This conductor brings one phase from the isolator to the outgoing load cable, and picks up the load bus on the way. Whichever source feeds it, it carries 289 A.

Heights are above the isolator's terminal bolt, all on one vertical line and in one plane:

- **0:** M10 terminal, in a case slot 36.7 mm wide; the cover stands 13 mm below the bolt.
- **50:** M8 nut in the bus tab, which is 30 mm wide and lies behind.
- **133:** M6 insulator.
- **165 and 195:** M10 bolts of a cable lug, up to 185 mm². They screw into a nut plate behind, located by a 5 mm pin at 180.

The next phases are 45 mm away on centres; keep 8 mm of air. Current density may reach 2.5 A/mm² away from bolt holes. The wall hides the back, so all work is from the front. Indoors, up to 40 °C. Make 1,200 a year, two per panel.

Every joint sits on one line in one plane, so this is a straight bar, 222.5 x 30 x 5 mm. It is laser-cut from ETP copper, deburred, and tinned against oxide in the joints.

The 30 mm width fits the 36.7 mm case slot and leaves 15 mm to the next phase. It carries 289 / (30 x 5) = 1.9 A/mm² in the full section.

The upper end stops 15 mm above the top M10 hole, so the lug meets a standard 30 mm bar end. Between the two 11 mm lug holes a 5 mm hole takes the pin of the nut plate. The plate then hangs in place, and the installer needs no spanner behind the bar.

At the isolator the bar ends 12.5 mm below the bolt, 0.5 mm short of the cover. The bus lap has a plain 9 mm hole, because the nut is in the tab behind, and the insulator's hole is 6.6 mm.

The model, in build123d:

```python
"""Low lap load bar."""

import math
from build123d import *

CASE_LENGTH = 170
TERMINAL_AT = 72
MAIN_ROW = 610
TOP_ROW = 815
BAR_THICK = 5
BAR_WIDE = 30
BAR_CORNER = 2.5
LAP_END = 12.5  # from a bolt to the bar's end
BUS_PITCH = 25
BUS_FIRST = 12
BUS_LEVEL = {"L3": (0, 1), "N": (1, 1), "L2": (2, -1), "L1": (3, -1)}  # place in the stack, and whether its tabs point up or down
LOAD_LUG = 862
LUG_PITCH = 30
SPRING_PIN = (3, 5, 12)
CLEARANCE = {3.5: 4, 4: 4.5, 4.2: 4.8, 5: 5.5, 6: 6.6, 8: 9, 10: 11}
CLINCH = {4: (5.4, 7.9, 2), 5: (6.4, 8.7, 2), 6: (8.7, 11, 4), 8: (10.5, 12.7, 5.5)}  # hole, body, height
BAR_HOLE = CLEARANCE | {"nut": CLINCH[8][0], "pin": SPRING_PIN[1]}  # where bars lap, the rear one has a clinch nut M8


def spaced(count, pitch, middle=0):
    return [middle + (k - (count - 1) / 2) * pitch for k in range(count)]


def bus_height(row, phase):
    return row + CASE_LENGTH / 2 + BUS_FIRST + BUS_LEVEL[phase][0] * BUS_PITCH


def lap_height(row, phase):
    return bus_height(row, phase) + BUS_LEVEL[phase][1] * BUS_PITCH


def outline(points, radius=0):
    """A polygon whose corners are rounded: all by one radius, or each by its own."""
    radii = radius if isinstance(radius, list) else [radius] * len(points)
    leftward = sum(a[0] * b[1] - a[1] * b[0] for a, b in zip(points, points[1:] + points[:1])) > 0
    with BuildSketch(mode=Mode.PRIVATE) as shape:
        Polygon(*(points if leftward else points[::-1]), align=None)
        for r in sorted(set(radii) - {0}):
            corners = [p for p, own in zip(points, radii) if own == r]
            fillet([v for v in shape.vertices() if any(math.dist((v.X, v.Y), p) < 1e-6 for p in corners)], r)
    return shape.sketch


def oblong(x0, x1, y0, y1, radius=0):
    return outline([(x0, y0), (x1, y0), (x1, y1), (x0, y1)], radius)


def flat(shape, thick, holes=()):
    """A flat piece on z = 0 with round holes (x, y, diameter)."""
    with BuildPart() as piece:
        with BuildSketch():
            add(shape)
            for x, y, d in holes:
                with Locations((x, y)):
                    Circle(d / 2, mode=Mode.SUBTRACT)
        extrude(amount=thick)
    return piece.part


def straight_bar(width, holes, end=LAP_END):
    """A bar along y with holes (y, thread); the origin is its first hole."""
    shape = oblong(-width / 2, width / 2, -LAP_END, holes[-1][0] + end, BAR_CORNER)
    return flat(shape, BAR_THICK, [(0, y, BAR_HOLE[thread]) for y, thread in holes])


def lug_holes(middle):
    """Those of a standard bar end, and between them the pin's of its nut plate."""
    return list(zip(spaced(3, LUG_PITCH / 2, middle), (10, "pin", 10)))


def stub_length(phase):
    return lap_height(0, phase) - TERMINAL_AT


phase = "L3"

start = MAIN_ROW + TERMINAL_AT

result = straight_bar(BAR_WIDE, [(0, 10), (stub_length(phase), 8), (TOP_ROW - start, 6)] + lug_holes(LOAD_LUG - start), BAR_WIDE / 2)
```
